Please design the lid over the battery bay of a small outdoor vehicle. The crew opens it without tools, often in rain.

The datum is the line where the hull's top edge changes from level to a downward slope of 16.5 degrees. The level part runs 145 mm back from there, to the next deck panel, which is 3 mm thick and lies on the same edges. The slope runs 323 mm forward and ends at the nose. The hull is 270 wide outside, with sides 4 thick.

Inside each side runs a 20 mm ledge with 5 mm foam on it; the foam must be squeezed to 3.3 when the lid lies on the hull's edges. A 12 mm ledge at the same depth, with the same foam, crosses the bay just behind the nose, and another just ahead of the deck panel. The side ledges have M5 threads 121 each side of the middle, 115 behind the datum and 205 down the slope. Somebody will lean on the lid with 300 N. Thirty a year.

One sheet with one bend covers both faces. Two flat lids would put a seam across the bay, right over the batteries, and it would need its own ledge and foam.

The sheet is 3 mm 5052-H32, flush with the next deck, laser cut and bent by 16.5 degrees. This alloy bends well and stands rain. With 300 N in the middle of the 262 mm between the sides, a strip as wide as that span sees about 50 MPa, far below yield, so it needs no ribs or folded rims.

It is 270 wide, so it rests on both hull edges and they set how far the foam is squeezed. It stops 0.5 short of the deck panel and 1.5 short of the nose. Four 5.5 mm holes match the ledges' threads and take wing screws, which need no tool.

The model, in CadQuery:

```python
"""Nose lid. x runs toward the tail, y to the right and z up; the brief's datum lies at x = -225, z = 384, and y = 0 is the hull's middle."""

import math
import cadquery as cq

SIDES = (-1, 1)  # left, right
HULL_Y, WALL, COVER = 135, 4, 3
INSIDE_Y = HULL_Y - WALL
NOSE_X = -535
KINK_X = -225
SILL_Z = 384
SLOPE = 16.5
SLOPE_L = (KINK_X - NOSE_X) / math.cos(math.radians(SLOPE))
LEDGE_W = 20
LEDGE_Y = INSIDE_Y - LEDGE_W / 2
LID_END = -80
LID_SCREW_S, LID_SCREW_X = 205, -110  # down the slope from the kink; on the level part
CLEAR = {3: 3.4, 4: 4.5, 5: 5.5, 6: 6.6, 8: 9, 10: 11}

SIN, COS = math.sin(math.radians(SLOPE)), math.cos(math.radians(SLOPE))
NOSE = cq.Plane(origin=(KINK_X, 0, SILL_Z), xDir=(COS, 0, SIN), normal=(-SIN, 0, COS))


def under_the_kink(depth, down_slope, end):
    """A line that follows the hull's top edge at a depth."""
    low = NOSE.toWorldCoords((-down_slope, 0, -depth))
    return [(low.x, low.z), (KINK_X + depth * math.tan(math.radians(SLOPE / 2)), SILL_Z - depth), (end, SILL_Z - depth)]


def make_nose_lid():
    inside = under_the_kink(0, SLOPE_L - 1.5, LID_END - 0.5)
    outside = under_the_kink(-COVER, SLOPE_L - 1.5, LID_END - 0.5)
    lid = (
        cq.Workplane("XZ", origin=(0, HULL_Y, 0))
        .polyline(inside + outside[::-1])
        .close()
        .extrude(2 * HULL_Y)
    )
    for (x, z), radius in ((inside[1], COVER), (outside[1], 2 * COVER)):
        lid = lid.edges("|Y").edges(cq.selectors.NearestToPointSelector((x, 0, z))).fillet(radius)

    level_holes = (
        cq.Workplane("XY", origin=(0, 0, SILL_Z))
        .pushPoints([(LID_SCREW_X, s * LEDGE_Y) for s in SIDES])
        .circle(CLEAR[5] / 2)
        .extrude(COVER)
    )
    slope_holes = (
        cq.Workplane(NOSE)
        .pushPoints([(-LID_SCREW_S, s * LEDGE_Y) for s in SIDES])
        .circle(CLEAR[5] / 2)
        .extrude(COVER)
    )
    return lid.cut(level_holes).cut(slope_holes)


result = make_nose_lid()
```
